- Holds a shoe on a swinging pedal during rowing and sit-ups; the foot lifts against it with up to 100 N.
- Datum: the axis of the pedal's 16 mm axle, which passes through both ends of the strap.
- The ends fit into gaps 1.8 mm wide beside the pedal's hub, which is 98 mm long.
- In each gap a key, 8 mm wide, stands upright to 10.8 mm above the axis. Outside it a lug rises to 13.3 mm, and the strap must pass over this when fitted.
- The tread's crown is 11 mm above the axis. The shoe is up to 90 mm wide and 60 mm high, and its instep rises toward the shin at 10 to 15 degrees.
- One size for all users; 100,000 a year.

Passing over the lugs and lying round different shoes both need a flexible strip. Plasticised PVC, 1.5 mm thick, slides into the 1.8 mm gaps. It is cut flat on a steel-rule die and then arched hot over a form.

The arch has a 49 mm inside radius on straight legs, which leaves about 74 mm over the middle of the tread. The strap is 28 mm wide.

Each rounded end has a 16.4 mm hole for the axle, with a slot that fits over the key. The slot is cut 13 degrees off the strap's length, so the upright key makes the strap lean toward the toes, about square to the instep. Beside each hole 5.8 mm of strip remains on both sides: 50 N on 17.4 mm² is 3 MPa, which soft PVC bears. With no buckle the strap is cheap, but it can't be tightened.

CAD program (CadQuery, mm):

```python
"""Foot strap."""

import cadquery as cq

PLAY = 0.3
TUBE_D = 16
BORE_D = TUBE_D + 0.4  # the hole turns freely on the pedal's 16 mm axle
HUB_L = 98
HUB_R = 10.5
STRAP_W, STRAP_R, STRAP_LEAN = 28, HUB_L / 2, 13  # it leans toward the toes, square to the instep
STRAP_T, STRAP_LEG = 1.5, 38
KEY_W = 8
KEY_TOP = HUB_R + PLAY

strap = (
    cq.Workplane("XZ")
    .slot2D(2 * (STRAP_LEG + STRAP_R + STRAP_T), 2 * (STRAP_R + STRAP_T), 90)
    .slot2D(2 * (STRAP_LEG + STRAP_R), 2 * STRAP_R, 90)
    .extrude(STRAP_W, both=True)
)

# Round ends, each with a keyed hole for the axle
ends = (
    cq.Workplane("YZ")
    .center(0, STRAP_R)
    .slot2D(2 * STRAP_R + STRAP_W, STRAP_W, 90)
    .extrude(HUB_L, both=True)
)
bore = cq.Workplane("YZ").circle(BORE_D / 2).extrude(HUB_L, both=True)
key = (
    cq.Workplane("YZ")
    .transformed(rotate=(0, 0, -STRAP_LEAN))
    .rect(KEY_W + PLAY, KEY_TOP + PLAY, centered=(True, False))
    .extrude(HUB_L, both=True)
)

result = strap.intersect(ends).cut(bore).cut(key)
```
